Acid is pumped by squeezing this bellows with air from outside, 0.4 L for each 30 mm stroke. Distances are from the face of the pump's head. That face has a ring groove 4 wide and 4 deep on a 148 mm circle for a seal without rubber. A clamping shoulder faces it at 5.5 mm, between 161 and 176 diameter, with a 157 x 2 O-ring inside; the cylinder's bore is 157. Inside, a 106 mm boss stands out 17 mm and valves within a 100 mm circle reach 38 mm.

The moving plate has a recess 130.2 across and 6.8 deep, its floor at 85.6 in mid-stroke, and grips from behind with a split ring 5 thick and 121 in bore. Travel is 15 mm each way, 17 to the stops, 80 strokes a minute for a year. Air is 5 bar, or 4 bar with liquid from 40 to 100 °C. Yearly need: 1,200.

PTFE stands the acids and flexes, but cannot be injection moulded, so the bellows is turned from bar, with its folds grooved from inside and outside.

Folds of 154 mm outside and 112 inside give 13,900 mm² at the mean diameter, or 0.417 L in 30 mm. With seven folds, the 2.5 mm air gap between two of them closes by 17/7 = 2.4 mm at the stop. The 1.9 mm walls are a compromise: thicker ones resist the air better but strain more. Fold roots are rounded on both sides. Resistance to 4 bar at 100 °C, and fatigue life, must be tested.

The tongue is 4.1 mm wide, 0.1 tight in the groove, and 3.8 tall, so the 5.5 mm rim takes the clamp. At the closed end a 130 x 7 collar is squeezed 0.2 mm in the recess. The neck behind it is 6.5 wide, which leaves the last fold 1.5 mm beside the split ring.

The part in build123d (millimetres):

```python
"""Bellows."""

from build123d import *

HEAD_D = 174.5
TONGUE_R = 74
GROOVE_W = 4
GROOVE_DEPTH = 4
SEAL_FIT = 0.1  # interference of the wetted seals
TONGUE_W, TONGUE_H, TONGUE_LEAD = GROOVE_W + SEAL_FIT, GROOVE_DEPTH - 0.2, 0.6  # it seals by its flanks and bears no clamp load
FLANGE_T, RIM_T = 7, 5.5  # the rim bears the tie rods' 15 kN flat, at 4.2 MPa
FOLD_OD, FOLD_ID, FOLDS, FOLD_WALL, FOLD_TIP = 154, 112, 7, 1.9, 3.5  # the folds collapse at 11 bar of air cold and 4.5 at 100 C
AIR_GAP, WET_GAP, ROOT_R = 2.5, 3, 0.75
FOLD_PITCH = AIR_GAP + WET_GAP + 2 * FOLD_WALL
NECK_D, NECK_AT, NECK_W = FOLD_ID + 2 * FOLD_TIP, FLANGE_T + FOLDS * FOLD_PITCH, 6.5
COLLAR_D = 130
COLLAR_T = 7
BELLOWS_DEPTH, BELLOWS_L = NECK_AT - FOLD_WALL, NECK_AT + NECK_W + COLLAR_T
FOLD_STARTS = [FLANGE_T + k * FOLD_PITCH for k in range(FOLDS)]

with BuildPart() as bellows:
    with BuildSketch(Plane.XZ):
        Polygon((FOLD_ID / 2, 0), (HEAD_D / 2, 0), (HEAD_D / 2, RIM_T), (FOLD_OD / 2, RIM_T), (FOLD_OD / 2, NECK_AT), (COLLAR_D / 2, NECK_AT),
                (COLLAR_D / 2, BELLOWS_L), (0, BELLOWS_L), (0, BELLOWS_DEPTH), (FOLD_ID / 2, BELLOWS_DEPTH), align=None)
        half = [((TONGUE_W - TONGUE_LEAD) / 2, -TONGUE_H), (TONGUE_W / 2, TONGUE_LEAD - TONGUE_H), (TONGUE_W / 2, 0)]
        with Locations((TONGUE_R, 0)):
            Polygon(*half, *[(-r, z) for r, z in reversed(half)], align=None)
        with Locations(*[(NECK_D / 2, z) for z in FOLD_STARTS]):  # outer grooves
            SlotOverall(FOLD_OD - FOLD_ID, AIR_GAP, align=Align.MIN, mode=Mode.SUBTRACT)
        with Locations(*[(0, z + AIR_GAP + FOLD_WALL) for z in FOLD_STARTS]):  # inner grooves
            RectangleRounded(FOLD_OD / 2 - FOLD_TIP, WET_GAP, ROOT_R, align=Align.MIN, mode=Mode.SUBTRACT)
        with Locations((NECK_D / 2, NECK_AT)):
            RectangleRounded(FOLD_OD - FOLD_ID, NECK_W, ROOT_R, align=Align.MIN, mode=Mode.SUBTRACT)
    revolve(axis=Axis.Z)

result = bellows.part
```
